A racing quadcopter needs a streamlined cover that lifts straight off. Datum, in mm: the craft's centre at ground level, nose toward -Y.

1. It stands on the bottom plate's rim at height 7.
2. Four arms, 10 wide with tops at height 11, leave at 50 degrees to the cross axis. An M3 bolt 46 out along each holds the cover.
3. Inside are boards 41 x 44, reaching height 38, with lead loops up to 46.
4. A 22 mm camera pivots at y = -38, height 29, and looks out 30 to 80 degrees above level.
5. A 1/4-36 antenna socket sits at (0, 39.6, 34.3), leaning back 34 degrees.
6. Aerial tubes, 3 mm, leave at height 15: rearward at x = -3, rightward at y = 43.
7. A micro-B plug enters the right side at y = 0, height 28.
8. The boards need cooling air, and radio must pass.
9. 2,000 a year; moulds have no slides.

Glass-filled nylon, PA6-GF30, lets radio through and moulds well at this volume. The shell is about 115 mm long, 59 mm wide (79 over the saddles) and 42 mm high above its rim. I keep the wall to 1.1 mm for mass; low on the saddles' flanks it is only about 0.9. That is thin for such a long flow, so filling has to be proved on the first shots.

Everything opens downward, so the core draws straight out. Four saddles reach over the arms and take the bolts. The ends of their tunnels lean 4 degrees where the mould halves shut, and the roof corners have 0.8 mm radii.

The nose is cut flat at 39 degrees for the camera. Its window has upright sides, so the mould forms it without a slide. The antenna, aerial, USB and two 7 mm air holes cross the draw and are drilled afterwards in a jig, with the bolt holes. Round the antenna the wall thickens to a 2.2 mm seat, because that joint takes the knocks on the stick.

The part in build123d (millimetres):

```python
"""Canopy."""

import functools
import math
from build123d import *

ARM_ANGLE = 50  # from the cross axis
ARM_Z = 5
SEAM_Z = 7
M3_CLEAR = 3.2
OUTER_BOLT = 46  # along the arm: holds the canopy
ARM_T = 6
DECK_Z = ARM_Z + ARM_T
WALL = 1.1
CANOPY_NET = (
    ((16.5, -44.5, -6), (15, -47.5, -0.5), (13.5, -51, 2), (11, -54.5, 2), (8.5, -57, 2), (5.5, -59, 2), (3, -60, 2), (0, -60.5, 2)),
    ((17.5, -42.5, 0), (14.5, -46.5, 8), (12.5, -51, 11), (10, -53.5, 13), (7.5, -56, 14), (5, -57.5, 14.5), (2.5, -58.5, 14.5), (0, -59, 14.5)),
    ((19.5, -38.5, 2), (15.5, -43.5, 11.5), (13.5, -47.5, 19.5), (11, -52, 24.5), (8, -54.5, 27.5), (5.5, -57, 29), (3, -58, 29), (0, -58.5, 29)),
    ((22, -33.5, 3), (17.5, -37.5, 14), (15.5, -42, 25.5), (13.5, -45, 34.5), (11.5, -47.5, 40.5), (8, -50.5, 44.5), (4, -51.5, 45.5), (0, -52, 45.5)),
    ((24.5, -28.5, 3), (20, -30.5, 14.5), (18, -33.5, 28), (15.5, -35, 38.5), (14.5, -36, 46.5), (9, -36.5, 48.5), (4, -36.5, 50.5), (0, -36.5, 51.5)),
    ((28, -23, 3), (23.5, -23, 14.5), (21, -23, 28), (18.5, -23, 36), (16.5, -23, 42), (11.5, -23, 43.5), (5.5, -23, 47.5), (0, -23, 49)),
    ((30.5, -13, 2), (27.5, -13, 14.5), (24.5, -13, 28), (23, -13, 36.5), (21, -13, 41), (13, -13, 40), (6.5, -13, 46), (0, -13, 48)),
    ((30.5, 0, 2), (29, 0, 14.5), (26, 0, 28), (24.5, 0, 39.5), (22, 0, 46), (14, 0, 41), (7.5, 0, 46.5), (0, 0, 48.5)),
    ((30, 13, 2), (29, 13, 14.5), (25.5, 13, 27.5), (24, 13, 38.5), (21.5, 13, 46.5), (13.5, 13, 41.5), (7, 13, 45), (0, 13, 47.5)),
    ((29, 25, 2), (27.5, 25, 14), (24.5, 25, 25.5), (21.5, 25, 33.5), (18.5, 25, 38.5), (12, 25, 38), (6, 25, 41), (0, 25, 42.5)),
    ((27, 34, 2), (24, 36, 13), (20.5, 37.5, 21.5), (17, 38.5, 27), (13.5, 39, 31), (9, 40, 33), (4.5, 40, 34.5), (0, 40, 35)),  # tail
    ((25, 39, 0), (21, 42.5, 9), (17, 46.5, 14), (13.5, 48.5, 18), (10, 50, 20), (7, 51, 22), (3.5, 52, 23), (0, 52, 23)),
    ((23, 41.5, -6), (20.5, 45.5, 0), (16.5, 49.5, 2), (13.5, 52.5, 2), (10, 54.5, 2), (7, 56, 2), (3.5, 57, 2), (0, 57, 2)),
)
WINDOW_AT, WINDOW_SLOPE = (0, -58, 26.9), 39  # the flat of the nose
WINDOW = ((0, 1.6), (5, 3.2), (8.6, 9), (10.8, 18), (11.4, 26), (9.6, 29.6), (5, 32.2), (0, 34))  # across, and up the slope
SADDLE_END = 52
SADDLE = ((24, 2.4), (33, 2.4), (36.5, 0.7), (41, 0), (SADDLE_END, 0))  # along the arm, flare into the shell
SADDLE_FOOT, SADDLE_TOP, SADDLE_RISE = 7.7, 4.1, 0.7  # half widths; rise for each millimetre of flare
TUNNEL_R = 0.8  # the corners of a saddle's roof, inside
SHUT_OFF = 4  # lean of the faces where the halves of a mould meet
AIR_HOLE, AIR_AT = 7, (15.5, 35.5)
AERIAL_HOLE = 3
AERIALS = (((-3, 50, 15), 92), ((-15, 42.5, 15), 174))  # a point on each tube's axis and its heading: nearly at right angles, under the propellers
USB_HOLE = 13  # in the right flank, for a micro-B plug
ANTENNA_AT, ANTENNA_LEAN = (0, 39.6, 34.3), 34
SMA_HOLE = 6.5
SMA_SEAT_D, SMA_SEAT_T = 10, 2.2
CLAMP_T = 2.5
ROTORS = ((-1, -1, 1, 29, 31), (1, -1, -1, 16, 63), (1, 1, 1, 51, 42), (-1, 1, -1, 16, 24))
BOARD_T = 1.6
GROMMET_LIP = 2
NUT_H = 4
GROMMET_H = BOARD_T + 2 * GROMMET_LIP
STACK_Z = DECK_Z + CLAMP_T + NUT_H
ESC_Z = STACK_Z + GROMMET_LIP
FC_Z = ESC_Z + GROMMET_H
USB_Z = FC_Z + BOARD_T + 1.3
CORNERS = [rotor[:2] for rotor in ROTORS]


def turned(x, y, angle):
    c, s = math.cos(math.radians(angle)), math.sin(math.radians(angle))
    return x * c - y * s, x * s + y * c


def on_arm(side, end, along, across=0):
    """Plan position of a point of the arm in that corner."""
    x, y = turned(along, across, ARM_ANGLE)
    return side * x, end * y


ARM_HEADINGS = [math.degrees(math.atan2(*on_arm(*corner, 1)[::-1])) for corner in CORNERS]
WINDOW_PLANE = Plane(WINDOW_AT, x_dir=(1, 0, 0), z_dir=(0, *turned(0, 1, WINDOW_SLOPE)))
ANTENNA = Location(ANTENNA_AT, (-ANTENNA_LEAN, 0, 0))


def faired(points, steps=3):
    """Points of the cubic B-spline on a row of control points."""
    p = [points[0] * 2 - points[1], *points, points[-1] * 2 - points[-2]]
    spans = [(k, j / steps) for k in range(len(points) - 1) for j in range(steps)] + [(len(points) - 2, 1)]
    return [(p[k] * (1 - t) ** 3 + p[k + 1] * (3 * t**3 - 6 * t * t + 4) + p[k + 2] * (3 * t * (1 + t - t * t) + 1) + p[k + 3] * t**3) / 6 for k, t in spans]


@functools.cache
def dome(wall=0):
    """The canopy's body above the seam, or with wall the room in it."""
    rows = [faired([Vector(p) for p in row] + [Vector(-x, y, z) for x, y, z in row[-2::-1]]) for row in CANOPY_NET]
    grid = [faired(column) for column in zip(*rows)]
    step = lambda line, k: line[min(k + 1, len(line) - 1)] - line[max(k - 1, 0)]
    grid = [[p + step(line, j).cross(step([other[j] for other in grid], i)).normalized() * -wall for j, p in enumerate(line)] for i, line in enumerate(grid)]
    skin = Face.make_surface_from_array_of_points(grid, tol=0.03, min_deg=3, max_deg=3)
    low = SEAM_Z - 0.5 * bool(wall)
    body = min(Solid.make_box(100, 160, 60, Plane((-50, -80, low))).split(skin, Keep.ALL), key=lambda solid: solid.volume)
    return body.split(WINDOW_PLANE.offset(-wall), Keep.BOTTOM)


def across_arm(along, points):
    """A section of a saddle or its tunnel from its right half (across, height)."""
    return Wire.make_polygon([(along, w, z) for w, z in points] + [(along, -w, z) for w, z in points[::-1]])


def leaning_end(solid, z, way):
    """A saddle's hollow, cut off beyond its end by a plane that leans from height z: inward as it rises (way 1) or falls (-1)."""
    along, up = turned(1, 0, way * SHUT_OFF)
    return solid.split(Plane((SADDLE_END + 0.8, 0, z), z_dir=(along, 0, up)), Keep.BOTTOM)


def at_arms(solid):
    return [solid.rotate(Axis.Z, heading) for heading in ARM_HEADINGS]


@functools.cache
def canopy_outside():
    top = DECK_Z + WALL
    saddle = Solid.make_loft([across_arm(along, ((SADDLE_FOOT + flare, SEAM_Z), (SADDLE_FOOT + flare - 0.2, SEAM_Z + 0.8), (SADDLE_TOP + flare, top + flare * SADDLE_RISE))) for along, flare in SADDLE], ruled=True)
    with BuildPart() as body:
        add(dome())
        add(at_arms(saddle))
        add(Solid.make_cone(SMA_SEAT_D / 2 + 1.7, SMA_SEAT_D / 2, 2, Plane(ANTENNA).offset(-2)))  # seat of the antenna socket
    return body.part


@functools.cache
def canopy_room():
    foot, top = SADDLE_FOOT - WALL, SADDLE_TOP - 0.7
    sections = [across_arm(along, ((foot + flare + 0.1, SEAM_Z - 0.5), (foot + flare - 0.1, SEAM_Z + 0.6), (top + flare, DECK_Z + flare * SADDLE_RISE))) for along, flare in (*SADDLE[:-1], (SADDLE_END + 1, 0))]
    tunnel = Solid.make_loft([section.fillet_2d(TUNNEL_R, section.vertices().group_by(Axis.Z)[-1]) for section in sections], ruled=True)
    with BuildPart() as room:
        add(dome(WALL))
        add(at_arms(leaning_end(tunnel, SEAM_Z, 1)))
        add(Solid.make_cone(SMA_SEAT_D / 2, SMA_SEAT_D / 2 + 1.5, 1.7, Plane(ANTENNA).offset(-SMA_SEAT_T)), mode=Mode.SUBTRACT)
    return room.part


def window_cutter():
    half = [WINDOW_PLANE.from_local_coords(p) for p in WINDOW]
    outline = Edge.make_spline(half + [Vector(-p.X, p.Y, p.Z) for p in half[-2:0:-1]], periodic=True)
    return Solid.extrude(Face(Wire([outline])).moved(Pos(0, 0, 1)), (0, 0, -3))


@functools.cache
def canopy_holes():
    """Place, direction and diameter of the two air holes, the two aerial holes, the antenna hole and the USB hole."""
    skin, holes = max(dome().faces(), key=lambda face: face.area), []
    at, normal = skin.find_intersection_points(Axis((*AIR_AT, 0), (0, 0, 1)))[0]
    holes += [(Vector(side * at.X, at.Y, at.Z), -Vector(side * normal.X, normal.Y, normal.Z), AIR_HOLE) for side in (1, -1)]
    for point, heading in AERIALS:
        way = -Vector(turned(1, 0, heading))
        holes.append((min((at for at, _ in skin.find_intersection_points(Axis(point, way))), key=way.dot), way, AERIAL_HOLE))
    flank = min((at for at, _ in skin.find_intersection_points(Axis((0, 0, USB_Z), (-1, 0, 0)))), key=lambda at: at.X)
    return holes + [(ANTENNA.position, -Plane(ANTENNA).z_dir, SMA_HOLE), (flank, Vector(1, 0, 0), USB_HOLE)]


with BuildPart() as canopy:
    add(canopy_outside())
    add(canopy_room(), mode=Mode.SUBTRACT)
    add(window_cutter(), mode=Mode.SUBTRACT)
    for at, way, d in canopy_holes():
        add(Solid.make_cylinder(d / 2, 5, Plane(at - way * 1.5, z_dir=way)), mode=Mode.SUBTRACT)
    with Locations(*[(*on_arm(*corner, OUTER_BOLT), DECK_Z) for corner in CORNERS]):
        Cylinder(M3_CLEAR / 2, 4, mode=Mode.SUBTRACT)

result = canopy.part
```
